Design a 7-inch propeller that turns anticlockwise seen from above, for a multirotor that lifts 2 kg.

It must pull 22 N at about 22,600 rpm, and the motor can give 0.33 N m for short bursts. It sits on a serrated face 12 mm across, on a 5 mm shaft. The shaft ends 14.5 mm above that face, and its M5 thread begins 5 mm above it. A lock nut 6 mm high, with a serrated flange 11.6 mm across, clamps the hub and needs its full thread.

The neighbouring rotor has the same diameter. Its axis is 186 mm away, and bolt play and bending can bring the two 5.3 mm closer. The tips must never meet.

Pilots clip branches and the ground, so a blade should bend before it shatters. Outdoor use; 40,000 a year.

Polycarbonate is tough enough to bend in a strike, and injection moulding repeats the twisted blade cheaply. Three blades share the thrust. The diameter is 177.7 mm, so the tips still pass at 186 - 5.3 - 177.7 = 3 mm before the blades stretch.

The hub is solid, 13.5 mm across and 7.5 mm high. With the nut it comes to 13.5 mm, inside the shaft's 14.5 mm. The 5.05 mm bore is drilled after moulding, for a close fit and good balance.

At full speed a blade pulls outward with an estimated 510 N. Over a root of roughly 37 mm² that is 14 MPa on average. A 1 mm blend spreads it into the hub. The blades rise by 0.9 degrees, so that this pull counters part of the bending by thrust.

Blades are about 19 mm wide at a third of the radius and narrow toward the tip. They keep 1.2 mm of thickness until near the trailing edge, so the mould fills; this costs some torque.

The model, in FreeCAD:

```python
"""CCW propeller."""

import math
import FreeCAD as App
import Part
from FreeCAD import Vector

HUB_D, HUB_H, HUB_BORE, BLADES = 13.5, 7.5, 5.05, 3  # a solid hub, with a close fit on the standard M5 propeller shaft
BLADE_Z, CAMBER, ROOT_BLEND = 3.4, 0.025, 1
CONING = 0.9  # the blades rise by this angle, so that their pull outward counters part of the bending by thrust
BLADE = [(3, -4.1, 5, 1.2, 4.8, 2.8), (7, -4.2, 5.2, 2.3, 4.5, 2), (11, -4.9, 6.2, 4, 3.9, 1.3), (16, -6.4, 8.6, 5.5, 3, 0.7), (23, -7.4, 10.7, 6, 2.2, 0.4),
         (30, -7.8, 11.4, 5.9, 1.9, 0.3), (38, -7.6, 11.2, 5.4, 1.7, 0.3), (46, -7.2, 10.7, 4.8, 1.5, 0.3), (54, -6.7, 10, 4.2, 1.4, 0.3), (62, -6.1, 9.2, 3.6, 1.3, 0.3),
         (70, -5.4, 8.2, 3, 1.3, 0.3), (77, -4.8, 7.2, 2.4, 1.3, 0.3), (82, -4.3, 6.3, 2, 1.3, 0.3), (86, -3.9, 5, 1.6, 1.3, 0.3), (88.8, -3.5, 1.6, 0.9, 1.3, 0.3)]
BLADE_WALL = 1.2  # the mould fills no thinner wall, so a blade keeps this much until it tapers to its trailing edge
AEROFOIL = [(0, 0, 0), (0.02, 0.6, 0), (0.08, 0.93, 1), (0.18, 1, 1), (0.32, 1, 1), (0.55, 0.83, 1), (0.8, 0.44, 1), (0.9, 0.23, 1), (0.96, 0.09, 0.76), (1, 0, 0)]
CORE_SLOPE = math.tan(math.radians(0.5))


def blade_line(row, t, hand):
    """The middle of a blade's thickness, from the trailing edge (t = 0) to the leading edge (t = 1)."""
    radius, trailing, leading, rise = row[:4]
    chord = leading - trailing
    middle = BLADE_Z + (radius - HUB_D / 2) * math.tan(math.radians(CONING))
    return Vector(radius, hand * (trailing + t * chord), middle + (t - 0.5) * rise + 4 * CAMBER * chord * t * (1 - t))


def blade_section(row, hand):
    """A cambered aerofoil with a round nose, that tapers to a fine, rounded trailing edge."""
    thickness, tail = row[4:]
    skin = [(-1, *station) for station in AEROFOIL[:0:-1]] + [(1, *station) for station in AEROFOIL]
    points = []
    for side, back, share, wall in skin:
        height = max(share * thickness + (1 - share) * tail * back, wall * BLADE_WALL)
        points.append(blade_line(row, 1 - back, hand) + Vector(0, 0, side * height / 2))
    curve = Part.BSplineCurve()
    curve.interpolate(Points=points, Parameters=[side * math.sqrt(back) for side, back, *_ in skin])
    foil = curve.toShape()
    edge = Part.BezierCurve()
    edge.setPoles([points[-1],
                   points[-1] + foil.tangentAt(foil.LastParameter) * (0.5 * tail),
                   points[0] - foil.tangentAt(foil.FirstParameter) * (0.5 * tail),
                   points[0]])
    return Part.Wire([foil, edge.toShape()])


def propeller_outside(hand):
    """hand: 1 turns anticlockwise seen from above, -1 clockwise."""
    axis = Vector(0, 0, 1)
    blade = Part.makeLoft([blade_section(row, hand) for row in BLADE], True, False, False, 8)
    hub = Part.makeCone(HUB_D / 2, HUB_D / 2 - HUB_H * CORE_SLOPE, HUB_H).rotated(Vector(), axis, 66 * hand)
    prop = hub.fuse([blade.rotated(Vector(), axis, i * 360 / BLADES) for i in range(BLADES)])
    # the edges where the blades meet the side of the hub
    roots = [e for e in prop.Edges
             if all(math.hypot(v.X, v.Y) < HUB_D / 2 and 0.01 < v.Z < HUB_H - 0.01 for v in e.Vertexes)]
    return prop.makeFillet(ROOT_BLEND, roots)


def propeller(hand):
    return propeller_outside(hand).cut(Part.makeCylinder(HUB_BORE / 2, HUB_H))


result = propeller(1)
Part.show(result)
```
